All the rover's power controls go on its back wall, so that they can be wired on the bench and fitted as one unit. Measure down the wall from its top corner edge, and sideways from the centre line.

The side panels stand 182 mm apart. The roof takes up the first 3 mm, and the wall may run down to 133.8 mm. It fixes to the panels with M3 screws at ±86, 28 and 112 mm down.

It carries, where you see fit:

- two rocker switches, cut-out 19.2 x 13 mm
- a charge socket with an 8 mm thread
- a converter board 54 x 38 mm, holes 47 x 31
- a charger board 40 x 26 mm, holes 33 x 20

Both boards are 1.6 mm thick, give off heat, and must be out of reach from outside. Switches and socket are worked by hand, a few newtons each. Dry rooms. We build two a year.

Everything here hangs on one flat plate, so I print it in PETG with the outer face on the bed and the bosses upward. It is 181.6 x 130 mm and 3 mm thick, with 0.2 mm to each side panel and 0.4 mm at top and bottom.

The two switches stand one above the other, 22 mm right of the centre line and 26 and 56 mm down. That leaves the left half for the converter and the upper right for the charger, with the charge socket right below it, so the charging wires stay short.

Both boards sit inside on bosses 7 mm high. A 9.5 mm tapping screw goes 7.9 mm in past the board; the boss and part of the wall give it an 8.6 mm hole that doesn't break through to the outside. Thirteen upright slots, 28 x 4 mm, pass air low in the wall, below the boards. Four plain holes take the screws into the side panels.

The part in FreeCAD (millimetres):

```python
"""Rear wall."""

from math import cos, radians, sin

import FreeCAD as App
import Part
from FreeCAD import Vector

BODY_W = 190
SIDE_T = 4
SKIN_T = 3
FLOOR_Z = 78
GAP = 0.2
LEAD_IN = 0.3
FACE_Z, FACE_LEAN = 198, 28  # the rover's sloping front: the height of a point on it, and its lean from upright in degrees
FACE_TOP = 65
ROOF_FALL, ROOF_L = 13, 196
REAR_LEAN = 5
LUG_X = 86
REAR_LUGS = (28, 112)
CONVERTER_AT = (51, 45)
CONVERTER_HOLES = (47, 31)
CONVERTER_BOSS = 7
CHARGER_AT = (-58, 28)
CHARGER_HOLES = (33, 20)
MAIN_SWITCH_AT, MOTOR_SWITCH_AT, ROCKER_CUTOUT = (-22, 26), (-22, 56), (19.2, 13)  # KCD1 rocker
JACK_AT = (-60, 56)
CLEARANCE = {2: 2.4, 2.2: 2.5, 2.5: 2.8, 3: 3.4, 4: 4.5}
PILOT = {2.2: 1.9, 2.9: 2.5}
OUTER_X = BODY_W / 2
INNER_X = OUTER_X - SIDE_T
PANEL_W = 2 * (INNER_X - GAP)
UP = Vector(0, 0, 1)
REAR_Z = FACE_Z + FACE_TOP * cos(radians(FACE_LEAN)) - ROOF_L * sin(radians(ROOF_FALL))
REAR_L = (REAR_Z - FLOOR_Z) / cos(radians(REAR_LEAN))


def grid(pitch, middle=(0, 0)):
    """The four corners of a rectangle."""
    return [(middle[0] + i * pitch[0] / 2, middle[1] + k * pitch[1] / 2) for i in (1, -1) for k in (-1, 1)]


def spots(points, height=0):
    return [Vector(a, b, height) for a, b in points]


REAR_SCREWS = spots([(side * LUG_X, y) for side in (1, -1) for y in REAR_LUGS], -SKIN_T)


def blind_holes(places, diameter, depth):
    """Holes with a lead-in, up from each place."""
    holes = []
    for place in places:
        lead_in = Part.makeCone(diameter / 2 + LEAD_IN, diameter / 2, LEAD_IN, place, UP)
        bore = Part.makeCylinder(diameter / 2, depth - LEAD_IN, place + UP * LEAD_IN, UP)
        holes.append(lead_in.fuse(bore))
    return holes


def cylinders(places, diameter, height):
    return [Part.makeCylinder(diameter / 2, height, place, UP) for place in places]


def rocker(at):
    width, height = ROCKER_CUTOUT
    return Part.makeBox(width, height, SKIN_T, Vector(at[0] - width / 2, at[1] - height / 2, -SKIN_T))


def slot(x, y, length, width):
    """An upright slot through the skin, centred on x, y."""
    r = width / 2
    low, high = y - length / 2 + r, y + length / 2 - r
    z = -SKIN_T
    outline = Part.Wire([
        Part.LineSegment(Vector(x + r, low, z), Vector(x + r, high, z)).toShape(),
        Part.Arc(Vector(x + r, high, z), Vector(x, high + r, z), Vector(x - r, high, z)).toShape(),
        Part.LineSegment(Vector(x - r, high, z), Vector(x - r, low, z)).toShape(),
        Part.Arc(Vector(x - r, low, z), Vector(x, low - r, z), Vector(x + r, low, z)).toShape(),
    ])
    return Part.Face(outline).extrude(Vector(0, 0, SKIN_T))


start, end = SKIN_T + 2 * GAP, REAR_L - 2 * GAP
wall = Part.makeBox(PANEL_W, end - start, SKIN_T, Vector(-PANEL_W / 2, start, -SKIN_T))
wall = wall.makeFillet(1, [e for e in wall.Edges if abs(e.CenterOfMass.z + SKIN_T / 2) < 0.01])
wall = wall.makeChamfer(0.4, [e for e in wall.Edges if abs(e.CenterOfMass.z) < 0.01])

cutouts = [rocker(MAIN_SWITCH_AT), rocker(MOTOR_SWITCH_AT)]
cutouts += [slot(10 * i, REAR_L - 30, 28, 4) for i in range(-6, 7)]
wall = wall.cut(cutouts)

seats = spots(grid(CONVERTER_HOLES, CONVERTER_AT) + grid(CHARGER_HOLES, CHARGER_AT), -SKIN_T - CONVERTER_BOSS)
wall = wall.fuse(cylinders(seats, 7, CONVERTER_BOSS)).removeSplitter()

holes = blind_holes(seats, PILOT[2.9], CONVERTER_BOSS + 1.6)
holes += cylinders(spots([JACK_AT], -SKIN_T), 8.4, SKIN_T)
holes += cylinders(REAR_SCREWS, CLEARANCE[3], SKIN_T)
wall = wall.cut(holes)

result = wall.removeSplitter()
Part.show(result)
```
